An ion source's grids hang from this plate and lift with it. Depths run from its outer face, angles from its pin.

- Enters a 579 mm bore; seats 6 mm down on a ring with a 5 mm pin at radius 270 and four M8 on 540 mm, from −10°.
- Handle studs: M5 at (±251, ±77).
- Eight 8 mm balls on 436 mm, from 11.25°, centres 17.7 deep, 400 N each, moving 1 mm radially.
- Eight clamps on 406 mm, same angles: 8 mm bush, 13 mm head seated 14.5 deep, 10 mm springs above at 1,200 V.
- Earthed grid: sixteen M3 on 374 mm, from 0°; face 18 deep.
- Cover: spigot 381.6 mm, 10.5 deep, then 364 mm; eight M4 on 394 mm, from 22.5°.
- 14 mm probe openings at radius 260, 153.5° and 206.5°, lids on M4.
- Other lifted parts 15 kg; limit 30 kg.
- Vacuum; 40 yearly.

Weight decides the section. The balls and clamps need depth, so a hub of 454 mm is 18 mm thick, but the rim is only 6 mm. Carrying 18 mm out to the edge would add π/4 × (578.4² − 454²) × 12 mm³, or 9.6 kg, and push the lifted set past 30 kg.

The plate is 304 stainless, turned on a vertical lathe and then milled. Its 578.4 mm edge has 0.3 mm of play all round in the bore.

The balls run in radial grooves 8.05 mm wide, which let them move 1 mm each way. At 4.3 mm the grooves are deeper than the ball's radius, so their walls guide it at its full width.

Each clamp sits in a 16 mm pocket, which keeps 3 mm of vacuum round the live springs.

The bore steps from 382 to 366 mm. The 7 mm ledge this leaves takes the M3 threads and lies under the cover.

The part in FreeCAD (millimetres):

```python
"""Front plate."""

import FreeCAD as App
import Part
from FreeCAD import Vector
from math import cos, radians, sin


def polar(r, angle):
    return r * cos(radians(angle)), r * sin(radians(angle))


def angles(n, start):
    return [start + 360 * i / n for i in range(n)]


def bolt_circle(d, n, start=0):
    return [polar(d / 2, a) for a in angles(n, start)]


def turned(angle):
    return App.Placement(Vector(), App.Rotation(Vector(0, 0, 1), angle))


CLEAR = {2: 2.4, 3: 3.4, 4: 4.5, 5: 5.3, 6: 6.6, 8: 9}
BODY_D = 582
SHEET = 1.5
INSIDE_R = BODY_D / 2 - SHEET
FRONT_D = 2 * INSIDE_R - 0.6
FRONT_BORE = 382
FRONT_T = 6
HUB_D = 454
HUB_T = 18
LEDGE_BORE = 366
LEDGE_Z = -11
FRONT_SCREWS, PIN_AT, PIN_HOLE = bolt_circle(540, 4, -10), (270, 0), 5.2
HANDLE_X = 251
HANDLE_SPAN = 154
HANDLE_ENDS = [(0, -HANDLE_SPAN / 2), (0, HANDLE_SPAN / 2)]
HANDLE_FEET = [(x, y) for x in (HANDLE_X, -HANDLE_X) for _, y in HANDLE_ENDS]
LID_R = 267
LID_HOLES = [(13, 13), (-13, -13)]
LEAD_ANGLES = SCREEN_ANGLE, ACCEL_ANGLE = 180 + 26.5, 180 - 26.5
LIDS = [
    turned(a) * App.Placement(Vector(LID_R, 0, 0), App.Rotation()) * turned(turn)
    for a, turn in ((SCREEN_ANGLE, 0), (ACCEL_ANGLE, 90))
]
LID_SCREWS = [tuple(lid.multVec(Vector(*hole, 0)))[:2] for lid in LIDS for hole in LID_HOLES]
STUD_R, WINDOW_D = 260, 14  # grid contacts, seen and probed under the covers
STUDS = [polar(STUD_R, a) for a in LEAD_ANGLES]
MOUTH_D = 354
COVER_PCD = 394
COVER_SCREWS = bolt_circle(COVER_PCD, 8, 22.5)
INNER_PCD = 424
OUTER_PCD = 444
BALL_POCKET = 8.05
GROWTH = 1
SPACER_BALLS = bolt_circle(436, 8, 11.25)
GROOVE_DEPTH = 4.3
CLAMPS, CLAMP_HOLE, NUT_POCKET, NUT_POCKET_DEPTH = bolt_circle(406, 8, 11.25), 9.5, 16, 14.5
DECEL_SCREWS = bolt_circle(MOUTH_D + OUTER_PCD - INNER_PCD, 16)


def stepped(z, *steps):
    """The outline of a turned piece from z on: each step is a diameter and the height at which it ends."""
    starts = [z, *(end for _, end in steps)]
    return [(d / 2, level) for (d, end), start in zip(steps, starts) for level in (start, end)]


FRONT_OUTSIDE = stepped(-HUB_T, (HUB_D, -FRONT_T), (FRONT_D, 0))
FRONT_INSIDE = stepped(-HUB_T, (LEDGE_BORE, LEDGE_Z), (FRONT_BORE, 0))


def closed(outline):
    points = [Vector(r, 0, z) for r, z in outline]
    return Part.Face(Part.makePolygon([*points, points[0]]))


def radial_slots(points, width, z, depth):
    slots = []
    for x, y in points:
        centre = Vector(x, y, z)
        along = Vector(x, y, 0).normalize()
        side = Vector(-along.y, along.x, 0) * (width / 2)
        tip = along * (width / 2)
        inner, outer = centre - along * GROWTH, centre + along * GROWTH
        wire = Part.Wire([
            Part.LineSegment(inner - side, outer - side).toShape(),
            Part.Arc(outer - side, outer + tip, outer + side).toShape(),
            Part.LineSegment(outer + side, inner + side).toShape(),
            Part.Arc(inner + side, inner - tip, inner - side).toShape(),
        ])
        slots.append(Part.Face(wire).extrude(Vector(0, 0, depth)))
    return slots


def holes(places, d, depth=HUB_T + 1):
    """Cutters from just above the front face down to depth, by default through the plate."""
    return [Part.makeCylinder(d / 2, depth + 1, Vector(x, y, -depth)) for x, y in places]


part = closed(FRONT_OUTSIDE + FRONT_INSIDE[::-1]).revolve(Vector(0, 0, 0), Vector(0, 0, 1), 360)
part = part.cut(holes(FRONT_SCREWS, CLEAR[8]))
part = part.cut(holes([PIN_AT], PIN_HOLE))
part = part.cut(holes(STUDS, WINDOW_D))
part = part.cut(holes(LID_SCREWS + COVER_SCREWS, 4))
part = part.cut(holes(DECEL_SCREWS, 3))
part = part.cut(holes(HANDLE_FEET, CLEAR[5]))
part = part.cut(holes(CLAMPS, CLAMP_HOLE))
part = part.cut(holes(CLAMPS, NUT_POCKET, NUT_POCKET_DEPTH))
part = part.cut(radial_slots(SPACER_BALLS, BALL_POCKET, -HUB_T, GROOVE_DEPTH))

result = part
Part.show(result)
```
